Both ends of a permanent-magnet rotor need a part that holds the core on its shaft and gives a place for correcting balance, for speeds up to 3000 rpm. The shaft seat is 30 mm in diameter and leaves 3 mm of length for the part at the front and 4 mm at the rear. The part bears on the core's end face, where five locking studs, 2.5 mm across and 0.25 mm high, may stand out at radius 23 mm, at 36° and every 72° from there. Magnets of alternating polarity lie just outside the core, from radius 30.3 to 34.5 mm, and end flush with it; the stator's bore has a radius of 35.3 mm. The core has 0.04 mm of play on the shaft, so it and its magnets, 1.3 kg together, may sit 0.02 mm off centre. 40,000 a year are required.

The ring touches the ends of magnets of both polarities, so ordinary steel would lead their flux round the rotor's end instead of through the stator. Stainless steel 304 is practically non-magnetic.

It is a 3 mm stamping, 66 mm across: it covers the inner part of the magnets' ends and stays 2.3 mm clear of the stator's bore. A stamped edge is too rough for a press fit, so the centre is bored afterwards to 29.95 mm, 0.05 mm under the shaft, with a lead-in on one side.

Five 10 mm holes at radius 23 mm do two jobs. They clear the core's studs, so the ring lies flat whichever end it is on, and they take balancing putty, which each hole's wall holds against the pull of rotation.

The second job sets the holes' size. A core 0.02 mm off centre puts 1.3 kg out of balance by 26 g·mm. A full hole holds 0.47 g of putty at 2 g/cm³, which corrects 10.8 g·mm, and both rings together correct at least 33 g·mm in any direction. Holes of 5 mm would clear the studs too, but with them both rings together would correct at most 9 g·mm. At 10 mm, 3 mm of steel stays between each hole and the bore.

The model, in CadQuery:

```python
"""Balance ring. Its holes clear the pegs of the last sheet and take the balancing putty."""

import cadquery as cq

LEAD_IN = 0.5
ROTOR_SEAT = 30
ROTOR_LOCKS, ROTOR_LOCK_R = 5, 23
END_RING_D, END_RING_T, END_RING_HOLE, END_RING_PRESS = 66, 3, 10, 0.05

ring = (
    cq.Workplane("XY")
    .circle(END_RING_D / 2)
    .circle((ROTOR_SEAT - END_RING_PRESS) / 2)
    .extrude(END_RING_T)
    .faces(">Z")
    .edges(cq.selectors.RadiusNthSelector(0))
    .chamfer(LEAD_IN)
    .faces(">Z")
    .workplane(origin=(0, 0, 0))
    .polarArray(ROTOR_LOCK_R, 180 / ROTOR_LOCKS, 360, ROTOR_LOCKS)
    .hole(END_RING_HOLE)
)

result = ring
```
